A delivery robot's drive wheel and front castor share one rocking arm, so that payload presses the wheel down. Sizes are from the pivot axis; 3,000 a year.
- Pivot: 16 mm pin in two flanged bushes, 18 mm outside, 11 mm deep, flanges 1 mm thick; 36.3 mm between the neighbours at the sides.
- Wheel axle: 82 behind, 15.5 below; 16 mm with level flats 14 apart. A cap clamps it from below with four M6 screws, 30 x 18 apart, reaching 12 mm into the arm at 9 N m. The cap's top lies 16 below the pivot.
- Castor: M10 x 25 stem 90 ahead, seated 28 below, with a 10 mm high nut.
- Coil spring, 28 mm outside, standing 38 ahead and 4 above.
- Rubber stops, 12 mm wide, 40 ahead and 132 behind, tops 18.5 below. Swing: 7 degrees wheel up, 4 down.
- Load in a laden stop: 134 N up and 66 N rearward at the wheel, 68 mm outboard of the arm's middle; 228 N up at the castor.
- Wet floors.

Everything sits at fixed points along one line, so the arm is a bar with seats cut into it. I mill it from 6061-T6 flat bar; it resists mop water, and 3,000 a year need no die.

The width is 34 mm, which leaves 0.3 mm of float beside the bush flanges. In a stop the offset wheel presses the outer bush with 134 x 68/23 + 362/2 = 577 N up and 66 x 79.5/23 = 228 N back, together 3.5 MPa on 16 x 11 mm, which is light for plastic.

The beam is 22 mm high and rises to a 30 mm round lug at the pivot, for 6 mm of metal round the bore. A slot 6.5 mm deep takes the axle's upper flat and leaves 15.5 mm above it to bear the clamping. The M6 threads are 14 mm deep.

In front, a sloping neck drops to a 12 mm thick nose, so that stem and nut fit with 3 mm to spare. The underside is cut at 7 and 4 degrees where it meets the stops, so it lands flat. A 3 mm deep pocket locates the spring.

The model, in build123d:

```python
"""Swing arm. The pivot is the y axis; the slot underneath takes the axle's upper flat."""

import math
from build123d import *

CLEAR = {3: 3.4, 4: 4.5, 5: 5.5, 6: 6.6, 8: 9, 10: 10.5}  # clearance holes by thread
SIDES = (-1, 1)  # left, right
FLOOR_Z, FLOOR_T = 70, 4
FLOOR_TOP = FLOOR_Z + FLOOR_T
END_CHAMFER = 0.5
WHEEL_D = 165
AXLE_Z = WHEEL_D / 2
AXLE_D = 16
AXLE_FLATS = 14
ARM_W = 34
ARM_H = 22
ARM_REACH = 82
ARM_LEAD = 90
ARM_CORNER = 6
ARM_LUG, ARM_FILLET = 30, 8
ARM_NOSE, ARM_NECK, NECK_SLOPE, ARM_TAIL = (28, 12), 17, 60, (18, 10)  # the castor's seat; across the neck; ahead of and behind the rear stop
ARM_SWING = (-7, 4)  # wheel up, wheel down; the foot of a 5 degree ramp asks 3.5
CLAMP_GAP = 1
CLAMP_PLAY = 0.1
CLAMP_SCREWS, CLAMP_THREAD = (30, 18), 14  # close beside the axle, tightened crosswise to 9 N m; the gap stays open
PIVOT_Z = 98
ARM_BOTTOM = AXLE_Z + CLAMP_GAP / 2 - PIVOT_Z  # of its beam, from the pivot
ARM_TOP = ARM_BOTTOM + ARM_H
BUSH = (16, 18, 12, 24, 1)  # bore, outside, length, flange, flange thickness
PAD_D, PAD_H, PAD_LEVERS = 12, 5.5, (-40, 132)
STRUT_LEVER = -38
SEAT_D, SEAT_DEPTH = 29, 3
LOW = (Align.CENTER, Align.CENTER, Align.MIN)
DOWN = (0, 0, -1)


def grid(centre, pitch):
    """The corners of a rectangle of holes; two holes if one pitch is 0."""
    return sorted({(centre[0] + i * pitch[0] / 2, centre[1] + j * pitch[1] / 2) for i in SIDES for j in SIDES})


def tap_drill(thread):
    return {3: 2.5, 4: 3.3, 5: 4.2, 6: 5, 8: 6.8, 10: 8.5}[thread]


AXLE_SLOT = (AXLE_D + CLAMP_PLAY, (AXLE_FLATS - CLAMP_GAP) / 2)
ARM_ENDS, NOSE_Z = (-ARM_LEAD - ARM_NOSE[0] / 2, PAD_LEVERS[1] + ARM_TAIL[1]), FLOOR_Z - PIVOT_Z


def stop_face(x):
    """A point of the arm's underside where it lies flat on a rubber stop at the end of its swing."""
    swing = math.radians(ARM_SWING[x > 0])
    return x, (FLOOR_TOP + PAD_H - PIVOT_Z) / math.cos(swing) + x * math.tan(swing)


def arm_profile():
    """Side view, with the pivot at the origin: the beam, the lug for the pin, the dropped nose for the castor and the tail over the rear stop."""
    (tip, end), run, seat_z = ARM_ENDS, 1 / math.tan(math.radians(NECK_SLOPE)), NOSE_Z + ARM_NOSE[1]
    nape, lug = (tip + ARM_NOSE[0] + 2, seat_z), math.sqrt((ARM_LUG / 2) ** 2 - ARM_TOP ** 2)
    throat, heel = stop_face(PAD_LEVERS[0] - PAD_D - 2), stop_face(PAD_LEVERS[1] - PAD_D - 1)
    chest = throat[0] + (throat[1] - ARM_BOTTOM) / math.tan(math.radians(-ARM_SWING[0]))
    crest, roots = (nape[0] + run * (ARM_TOP - seat_z), ARM_TOP), [(s * lug, ARM_TOP) for s in SIDES]
    with BuildSketch() as view:
        with BuildLine():
            Polyline(roots[0], crest, nape, (tip, seat_z), (tip, NOSE_Z), (nape[0] + ARM_NECK - run * ARM_NOSE[1], NOSE_Z), throat, (chest, ARM_BOTTOM),
                     (PAD_LEVERS[1] - ARM_TAIL[0], ARM_BOTTOM), heel, stop_face(end), (end, ARM_TOP), roots[1])
            ThreePointArc(roots[1], (0, ARM_LUG / 2), roots[0])
        make_face()
        fillet([view.vertices().sort_by_distance(p)[0] for p in (*roots, nape, throat, heel)], ARM_FILLET)
        fillet([view.vertices().sort_by_distance(p)[0] for p in (crest, (end, ARM_TOP))], ARM_CORNER)
    return view.sketch


with BuildPart() as arm:
    with BuildSketch(Plane.XZ):
        add(arm_profile())
    extrude(amount=ARM_W / 2, both=True)
    with Locations(*[Plane((x, y, ARM_BOTTOM), z_dir=DOWN) for x, y in grid((ARM_REACH, 0), CLAMP_SCREWS)]):
        Hole(6 / 2, CLAMP_THREAD)  # M6 from below, so that a wheel drops out with its cap
        Hole(tap_drill(6) / 2, CLAMP_THREAD + 4)
    with Locations((-ARM_LEAD, 0, 0)):
        Hole(CLEAR[10] / 2)
    with Locations((ARM_REACH, 0, ARM_BOTTOM)):
        Box(AXLE_SLOT[0], ARM_W, AXLE_SLOT[1], align=LOW, mode=Mode.SUBTRACT)
    with Locations((STRUT_LEVER, 0, ARM_TOP)):
        Hole(SEAT_D / 2, SEAT_DEPTH)
    with Locations(Plane.XZ):
        Hole(BUSH[1] / 2)  # H7
    chamfer(arm.edges().filter_by(GeomType.CIRCLE).filter_by(lambda e: abs(e.radius - BUSH[1] / 2) < 0.01 and e.is_closed), END_CHAMFER)

result = arm.part
```
